The lid closes the electronics bay of a small hospital robot and is the deck for a meal tray. Five are needed a year. Heights count from the rail tops, positions from the frame's middle, x forward.

- The frame is 620 × 410 mm outside, of 20 mm rails. M4 threads lie at y = ±195 (nine, 60 mm apart) and at x = ±300 (seven, 50 mm apart), with an earthing thread at x = -300, y = 18.
- Cables inside stand up to 37 mm high.
- The tray, 530 × 356 mm, rests on four pads of 100 × 50 mm, centred at x = ±180, y = ±125, no higher than 50 mm. The load is 50 N.
- Two sealed push buttons, with 16 and 12 mm barrels, need 33 and 23 mm behind the panel. They must face up and forward, clear of the tray.
- Spills must run off. It is wiped with disinfectant.

The lid has to bridge the cables, carry the tray and present two buttons. One 1.5 mm sheet of 5052 does all three. It is laser-cut and folded, needs no tooling for five a year, and this alloy takes the 2 mm inside bends.

The flat top is 490 × 342 mm, with its underside 40.5 mm above the rails, which clears the cables by 3.5 mm. Slopes run down to flanges 18 to 19 mm wide, with 4.5 mm holes over every rail thread.

The end slopes lie at 42°, so buttons in the front one face up and forward. The sides stand at 75°. At 42° they would leave a top only about 278 mm wide, and the pads need 300 mm.

The button holes are 16.2 and 12.2 mm, 28 mm down the front slope. The four corners stay open as slits, up to 7.5 mm wide at the foot of the slopes, which saves welding but means that each needs a bead of sealant, with tape behind it until it cures.

The model, in CadQuery:

```python
"""Lid. Its origin is the middle of the flat top's underside, 40.5 above the rail tops."""

from math import cos, radians, sin
import cadquery as cq

CLEAR = {2: 2.4, 2.5: 2.9, 3: 3.4, 4: 4.5, 5: 5.5, 6: 6.6}
DECK_L, DECK_W = 620, 410
RAIL = 20
EARTH_Y = 18  # a bright screw bonds the lid to the frame
SHEET = 1.5
SIDE_Y, END_X = (DECK_W - RAIL) / 2, (DECK_L - RAIL) / 2
RIM_XS = range(-240, 241, 60)
RIM_YS = range(-150, 151, 50)
LID_RISE, LID_BEND = 40.5, 2
LID_X, LID_Y = 245, 171  # the flat top, from its middle
SIDE_SLOPE, END_SLOPE = 75, 42
SIDE_WIDTHS, END_WIDTHS = (243, 286.5, 308.5), (169, 181, 203.5)  # half widths at top, foot and rim
SWITCH_RUN, SWITCH_PLAY = 28, 0.2  # two sealed push buttons, that far down the front slope, in sight
MAIN_SWITCH = dict(y=-5, barrel=16, pitch=1, head=2, button=12, travel=2.5, thread=15, depth=26, tabs=7)
RESET_SWITCH = dict(y=53, barrel=12, pitch=0.75, head=1.5, button=9, travel=1.5, thread=12, depth=18, tabs=5)
SWITCHES = {"Main switch": MAIN_SWITCH, "Reset switch": RESET_SWITCH}


def bend(radius, thickness, angle, length):
    """A bend of sheet that starts at the origin along x and turns down round its underside, about y."""
    strip = cq.Workplane("YZ").moveTo(0, thickness / 2).rect(length, thickness)
    return strip.revolve(angle, (0, -radius), (1, -radius)).val()


def lid_side(top, slope, edge):
    """Length of a slope, where its flange starts, and the flange's width."""
    a, radii = radians(slope), 2 * LID_BEND + SHEET
    length = (LID_RISE - radii * (1 - cos(a))) / sin(a)
    foot = top + radii * sin(a) + length * cos(a)
    return length, foot, edge - foot


LID_SIDES = [*((turn, LID_X, END_SLOPE, DECK_L / 2, END_WIDTHS, END_X, holes) for turn, holes in ((0, RIM_YS), (180, (*RIM_YS, -EARTH_Y)))),
             *((turn, LID_Y, SIDE_SLOPE, DECK_W / 2, SIDE_WIDTHS, SIDE_Y, RIM_XS) for turn in (90, 270))]

lid = (
    cq.Workplane("XY")
    .box(2 * LID_X, 2 * LID_Y, SHEET, centered=(True, True, False))
    .edges("|Z")
    .chamfer(LID_X - SIDE_WIDTHS[0])
)
for turn, start, slope, edge, (narrow, wide, rim), line, holes in LID_SIDES:
    length, foot, flange = lid_side(start, slope, edge)
    panel = cq.Location((start, 0, -LID_BEND), (0, 1, 0), slope) * cq.Location((0, 0, LID_BEND))
    side = (
        cq.Workplane(cq.Plane(panel))
        .polyline([(0, -narrow), (length, -wide), (length, wide), (0, narrow)])
        .close()
    )
    if turn == 0:
        for switch in SWITCHES.values():
            side = side.moveTo(SWITCH_RUN, switch["y"]).circle((switch["barrel"] + SWITCH_PLAY) / 2)
    side = side.extrude(SHEET)
    top_bend = bend(LID_BEND, SHEET, slope, 2 * narrow).moved(cq.Location((start, 0, 0)))
    foot_bend = bend(LID_BEND, SHEET, slope, 2 * wide).moved(
        panel * cq.Location((length, 0, SHEET), (1, 0, 0), 180)
    )
    rim_flange = (
        cq.Workplane("XY", origin=(0, 0, -LID_RISE))
        .polyline([(foot, -wide), (edge, -rim), (edge, rim), (foot, wide)])
        .close()
        .pushPoints([(line, along) for along in holes])
        .circle(CLEAR[4] / 2)
        .extrude(SHEET)
    )
    side = side.union(top_bend).union(foot_bend).union(rim_flange)
    lid = lid.union(side.rotate((0, 0, 0), (0, 0, 1), turn))

result = lid
```
